A sewer crawler looks backward through this part, which stands on its deck and holds a camera between two lamps. Lamp light must not reach the lens except by way of the pipe.

Datum: the deck, under the middle of the part's front face.

- Deck: a wire opening 4.5 to 14 mm behind the datum and 10 to each side; two 3.4 mm holes from below, 19 behind and 15 to each side; an O-ring groove reaching from 1.2 to 27.3 behind and 22.3 to each side. The deck is 106 wide and ends 48 behind.
- Front lid: its O-ring surrounds a wire room 78 × 13 mm, centred 11.5 up; M3 threads 47.8 to each side.
- Rear bezel: 103.2 × 19.6 × 4 mm. It clamps the windows, each 2 mm thick on a 1.5 mm O-ring: 14 mm round for the camera, 32.6 × 17.2 for the lamps. Its screw holes lie at mid-height: M2.5 at 9.7 and M3 at 47.8 to each side.
- Camera: 12 mm diameter, 19 long, and an 8 mm lens that stands out 1.5 more. Lamp boards: 28 × 13, centred 28.7 to each side; each has M2 screw holes 10.5 to each side of its middle, and its wire pads 3.5 above it.

It sees 3 m of sewage. 100 a year.

Three separate rooms in one solid block keep the lamps' light off the lens. Each has its own window and O-ring, so there is no shared glass to carry light across. I mill the block from 6061 and anodise it; the metal behind the lamp boards also takes their heat.

It is 106 mm wide, flush with the deck's edges, 23 mm high and 37 mm long. From the front comes a wire room 14 mm deep, and from the back the 4 mm bezel recess with the window seats and lamp rooms, 6 mm deep. That leaves 13 mm between lamp floor and wire room, crossed by a 5.8 mm wire hole for each lamp. The camera sits in a 12.1 mm bore. A 1.6 mm rim stays above and below the bezel.

Two long holes, 47.8 mm out, let one pair of M3 screws clamp the bezel, the block and the front lid together. Two M2.5 threads beside the camera hold the bezel's middle down. The threads in the foot are blind, so they cannot leak.

The model, in CadQuery:

```python
"""Tail housing. Its origin is the middle of its front face. The rear camera and its lamps look out of the back"""

import cadquery as cq

LEFT, RIGHT = -1, 1
SIDES = (LEFT, RIGHT)
PITCH = {2: 0.4, 2.5: 0.45, 3: 0.5, 4: 0.7, 5: 0.8, 6: 1, 8: 1.25, 10: 1.5}
CORE = {2: 1.6, 2.5: 2.05, 3: 2.5, 4: 3.3, 5: 4.2, 6: 5, 8: 6.8, 10: 8.5}
CLEAR = {2: 2.4, 2.5: 2.9, 3: 3.4, 4: 4.5, 5: 5.5, 6: 6.6}
PANE_T, PANE_LEDGE, SQUEEZED, FLOOD_DEPTH = 2, 1.9, 1.15, 6  # a small window lies on a 1.5 mm O-ring in the corner of its seat
LAMP_BOARD = (28, 13)
LAMP_HOLES, LAMP_PADS = [(-10.5, 0), (10.5, 0)], (0, 3.5)
TAIL_L = 37
TAIL_Y = 53
TAIL_H = 23
TAIL_SCREWS, TAIL_LAMP_Y, LID_SCREW_Y = [(19, s * 15) for s in SIDES], 28.7, 47.8
TAIL_BEZEL = (103.2, 19.6)
TAIL_BEZEL_T = 4
TAIL_BEZEL_SCREW_Y = 9.7
REAR_CAMERA_X, REAR_CAMERA_L, REAR_EYE = 9.9, 19, 10.4


def across(x):
    """The workplane across x, drawn in (y, z)."""
    return cq.Workplane("YZ", origin=(x, 0, 0))


def room(size, r, a, b, centres=((0, 0),), grow=0):
    """Rounded rooms along x, from a to b."""
    return (
        across(a)
        .pushPoints(centres)
        .rect(size[0] + 2 * grow, size[1] + 2 * grow)
        .extrude(b - a)
        .edges("|X")
        .fillet(r + grow)
    )


def tapped(body, seat, points, m, depth):
    """Blind threads, with the tap drill's run-out."""
    run_out = round(1.6 * PITCH[m] + 0.05, 1)
    return body.copyWorkplane(seat).pushPoints(points).cboreHole(CORE[m], m, depth, depth + run_out)


face = TAIL_L - TAIL_BEZEL_T
ledge = face - PANE_T - SQUEEZED
floor = face - FLOOD_DEPTH
lamps = [(s * TAIL_LAMP_Y, 0) for s in SIDES]
flood_room = (LAMP_BOARD[0] + 1, LAMP_BOARD[1] + 0.6)

body = (
    across(0)
    .polyline(
        [
            (TAIL_Y, -TAIL_H / 2),
            (TAIL_Y, TAIL_H / 2 - 2.5),
            (TAIL_Y - 2.5, TAIL_H / 2),
            (-TAIL_Y + 2.5, TAIL_H / 2),
            (-TAIL_Y, TAIL_H / 2 - 2.5),
            (-TAIL_Y, -TAIL_H / 2),
        ]
    )
    .close()
    .extrude(TAIL_L)
    .cut(room((78, 13), 4.5, 0, 14))
    .cut(room(TAIL_BEZEL, 5, face, TAIL_L, grow=0.1))
)

# the rear camera and its window
body = (
    body.cut(across(0).circle(12.1 / 2).extrude(REAR_CAMERA_X + REAR_CAMERA_L))
    .cut(across(ledge).circle(REAR_EYE / 2 + PANE_LEDGE).extrude(face - ledge))
    .cut(across(floor).circle(REAR_EYE / 2).extrude(FLOOD_DEPTH))
)

# light-tight lamp rooms, each with the seat of its own window and O-ring
body = body.cut(room(flood_room, 3.1, ledge, face, lamps, PANE_LEDGE)).cut(
    room(flood_room, 3.1, floor, face, lamps)
)

# two threads and the wire hole behind each lamp board
body = tapped(body, across(floor), [(y + u, v) for y, _ in lamps for u, v in LAMP_HOLES], 2, 4.2)
body = (
    body.copyWorkplane(across(floor))
    .pushPoints([(y + LAMP_PADS[0], LAMP_PADS[1]) for y, _ in lamps])
    .hole(5.8, 15)
)

body = body.cut(
    cq.Workplane("XY", origin=((4.5 + 14) / 2, 0, -TAIL_H / 2))
    .rect(14 - 4.5, 20)
    .extrude(TAIL_H / 2 - 6)
    .edges("|Z")
    .fillet(4)
)

underside = cq.Workplane("YX", origin=(0, 0, -TAIL_H / 2))
body = tapped(body, underside, [(y, x) for x, y in TAIL_SCREWS], 3, 6.5)
body = tapped(body, across(face), [(s * TAIL_BEZEL_SCREW_Y, 0) for s in SIDES], 2.5, 7)
body = body.cut(
    across(0).pushPoints([(s * LID_SCREW_Y, 0) for s in SIDES]).circle(CLEAR[3] / 2).extrude(TAIL_L)
)

result = body
```
